A pole slides up and down inside a chromed stand tube, and its lower end needs a guide. Take the pole's lower end as zero.

The pole is a steel tube, 20.64 mm outside and 18.24 inside. The stand tube's bore is 24.58 mm. A 3 mm cross pin at +10 mm passes through the pole and must hold the guide too. A thin sleeve of 22.2 mm stands round the pole and rests on the guide. Under the guide goes a rubber buffer with an M4 stud 10 mm long.

When the pole is let down on its buffer and someone leans on the machine, 176 N pass through the guide. The pole with all it carries weighs 2.6 kg. When its clamp is eased it shouldn't drop freely, so some steady drag, up to about 25 N, is wanted. Four a year, for indoor use by hand.

The guide must run without wear or noise on the drawn steel of the stand tube's bore, which the chrome hardly reaches, so I turn it from acetal rod.

A stem of 17.94 x 20 mm enters the pole with 0.3 mm of play and is cross-drilled for the pin. The head below is 24.18 mm across and 14 long, with 0.4 mm of play in the stand tube. Pole and sleeve both stand on its shoulder. The pole's end presses there with 176 N on 73 mm², or 2.4 MPa.

For the drag, the head has a groove 4 mm wide and 19.5 mm in diameter for a greased O-ring of 19 x 3 mm. The ring finds (24.58 − 19.5) / 2 = 2.54 mm of room, so it is squeezed by 15 %. The friction is to be tested.

From below, an M4 thread 12 mm deep takes the buffer's stud. Its drilling is 15 mm deep and ends 7.5 mm short of the pin hole.

The part in CadQuery (millimetres):

```python
"""Lower guide."""

import cadquery as cq

MIDDLE_D = 20.637
MIDDLE_WALL = 1.2
BASE_D = 28.575
BASE_WALL = 2
MIDDLE_BORE = MIDDLE_D - 2 * MIDDLE_WALL
BASE_BORE = BASE_D - 2 * BASE_WALL
PIN_D, GUIDE_PIN_Z = 3, 10  # the cross pin, from the pole's lower end
GUIDE_HEAD, GUIDE_STEM, GUIDE_PLAY, STEM_PLAY = 14, 20, 0.4, 0.3
LOWER_GROOVE = (19.5, 4)
BUFFER_THREAD = 4
GUIDE_TAPPED = 12
GUIDE_DRILLED = 15
EDGE = 0.5  # lead-in chamfers


def ring(outside, bore, length):
    return cq.Workplane("XY").circle(outside / 2).circle(bore / 2).extrude(length)


def stepped(head_d, head_l, stem_d, stem_l):
    """A head under z = 0 and a stem over it."""
    head = cq.Workplane("XY").circle(head_d / 2).extrude(-head_l).faces("<Z").edges().chamfer(EDGE)
    stem = cq.Workplane("XY").circle(stem_d / 2).extrude(stem_l).faces(">Z").edges().chamfer(EDGE)
    return head.union(stem)


def pinned_plug(plug, pin_z):
    pin = cq.Workplane("YZ", origin=(0, 0, pin_z)).circle(PIN_D / 2).extrude(BASE_D / 2, both=True)
    return plug.cut(pin)


def guide(plug, groove_d, groove_w):
    """Its head runs in the outer tube, and carries the drag ring."""
    groove = ring(BASE_D, groove_d, groove_w).translate((0, 0, -(GUIDE_HEAD + groove_w) / 2))
    return pinned_plug(plug, GUIDE_PIN_Z).cut(groove)


lower_plug = stepped(BASE_BORE - GUIDE_PLAY, GUIDE_HEAD, MIDDLE_BORE - STEM_PLAY, GUIDE_STEM)
head_end = cq.Workplane("XY", origin=(0, 0, -GUIDE_HEAD))

result = (
    guide(lower_plug, *LOWER_GROOVE)
    .cut(head_end.circle(BUFFER_THREAD / 2).extrude(GUIDE_TAPPED))  # M4
    .cut(head_end.circle(1.65).extrude(GUIDE_DRILLED))
)
```
